This part closes the underside of a shallow steel rack box that holds a small display and its wiring. The box is 440.18 mm wide, 93.38 deep and 42.49 high inside, before a 0.06 mm coat. Its front and rear walls end free at the bottom and need backing within 0.5 mm, because people press switches with 10 N and push in a plug.

Take y from the box's outer front face (its wall is 0.91 mm thick) and z from its lower edge. M3 x 5 countersunk screws come through 4.2 mm holes, countersunk to 5.5 mm, in both ends at y/z 64/33.7, 87/33.7 and 87/9.7, with no access for nuts. Fixed M4 screws in 4.9 mm collars stick 3.2 mm into the box at y 14 and 34, z 9.7 and 33.7, and must stay in place when the box is opened. Behind the front wall, a display case up to 74 mm wide reaches down to z 7.2 in the middle, and switches centred 62 mm either side reach down to z 15.3. Along the rear wall, keep below z 18. Allow 0.5 kg; 3,000 are needed yearly, without welding.

The free wall edges decide the form: a floor with a lip at front and rear, and two sides for the screws. It is punched and folded from 0.91 mm DC01 steel and powder-coated. That weighs about 0.41 kg, where 1.2 mm sheet would reach 0.54 kg.

There is 0.4 mm of play all round, or 0.28 mm once both parts are coated, so it slides in yet backs the walls. The front lip is 14 mm high to pass under the switches, and dips to 6 mm over a 77 mm width for the display case. The rear lip is 15 mm.

Slots 7 mm wide, open at the top of the sides, let the cover slide past the fixed screws. The sides are 42 mm high. Laid into the upturned box, the cover rests at most 0.49 mm beyond its place, and the 4.2 mm holes allow an M3 screw 0.6 mm. The countersunk heads then draw the cover into place and keep its play even at front and rear.

Collars drawn inward give M3 a 1.9 mm thread, 3.8 turns, with no nuts. The threads are masked from the powder so that the screws bond the cover.

CAD program (FreeCAD, mm):

```python
"""Cover. Floor with two inner sides and two lips; it comes off with the box's fixed M4 screws in place."""

import FreeCAD as App
import Part
from FreeCAD import Vector

WIDTH, DEPTH, HEIGHT = 442, 95.2, 43.4
MID = HEIGHT / 2
SHEET, BEND_R = 0.91, 0.9  # 20 gauge
RELIEF = 2.2
PLAY = 0.4  # round the cover, for both coats and the bends' scatter
COVER_W, COVER_D = WIDTH - 2 * (SHEET + PLAY), DEPTH - 2 * (SHEET + PLAY)
COVER_SIDE, FRONT_LIP, REAR_LIP = 42, 14, 15  # the sides stop under the top, with the screw holes in line
DIP_W, DIP_LIP = 77, 6  # the front lip dips under the display case
LOW, HIGH = MID - 12, MID + 12  # rows of screws
EAR_SCREW_Y = (14, 34)
COVER_SCREWS = [(64, HIGH), (87, HIGH), (87, LOW)]
COLLAR_H = {3: 1, 4: 1.1}  # tapped collars by thread
PASS_W, PASS_L = 7, 45  # slots in the cover's sides pass the box's M4 collars and screws


def tap_collars(body, screws, width, d):
    """Draws tapped collars inward from the outside of both sides."""
    length = SHEET + COLLAR_H[d]
    for s in (1, -1):
        inward = Vector(-s, 0, 0)
        points = [Vector(s * width / 2, y, z) for y, z in screws]
        body = body.fuse([Part.makeCylinder((d + SHEET) / 2, length, p, inward) for p in points])
        body = body.cut([Part.makeCylinder(d / 2, length, p, inward) for p in points])
    return body


def rounded_block(inset, radius):
    """Block inset from the cover's outside, up to its open top, with the floor's edges rounded."""
    width, depth = COVER_W - 2 * inset, COVER_D - 2 * inset
    block = Part.makeBox(
        width, depth, COVER_SIDE - inset, Vector(-width / 2, (DEPTH - depth) / 2, inset)
    )
    floor_edges = [e for e in block.Edges if e.CenterOfMass.z < inset + 0.01]
    return block.makeFillet(radius, floor_edges)


cover = rounded_block(0, BEND_R + SHEET).cut(rounded_block(SHEET, BEND_R))

corners = [
    Part.makeBox(2 * RELIEF, 2 * RELIEF, COVER_SIDE, Vector(x - RELIEF, y - RELIEF, 0))
    for x in (-COVER_W / 2, COVER_W / 2)
    for y in (SHEET + PLAY, DEPTH - SHEET - PLAY)
]
cover = cover.cut(corners)

for y, z, width in [
    (SHEET + PLAY, FRONT_LIP, COVER_W - RELIEF),
    (DEPTH - SHEET - PLAY, REAR_LIP, COVER_W - RELIEF),
    (SHEET + PLAY, DIP_LIP, DIP_W),
]:
    cover = cover.cut(
        Part.makeBox(width, 2 * RELIEF, COVER_SIDE, Vector(-width / 2, y - RELIEF, z))
    )

for y in EAR_SCREW_Y:
    straight = PASS_L - PASS_W
    slot = Part.makeBox(COVER_W, PASS_W, straight, Vector(-COVER_W / 2, y - PASS_W / 2, LOW))
    ends = [
        Part.makeCylinder(PASS_W / 2, COVER_W, Vector(-COVER_W / 2, y, z), Vector(1, 0, 0))
        for z in (LOW, LOW + straight)
    ]
    cover = cover.cut(slot.fuse(ends))

cover = tap_collars(cover, COVER_SCREWS, COVER_W, 3)

result = cover.removeSplitter()
Part.show(result)
```
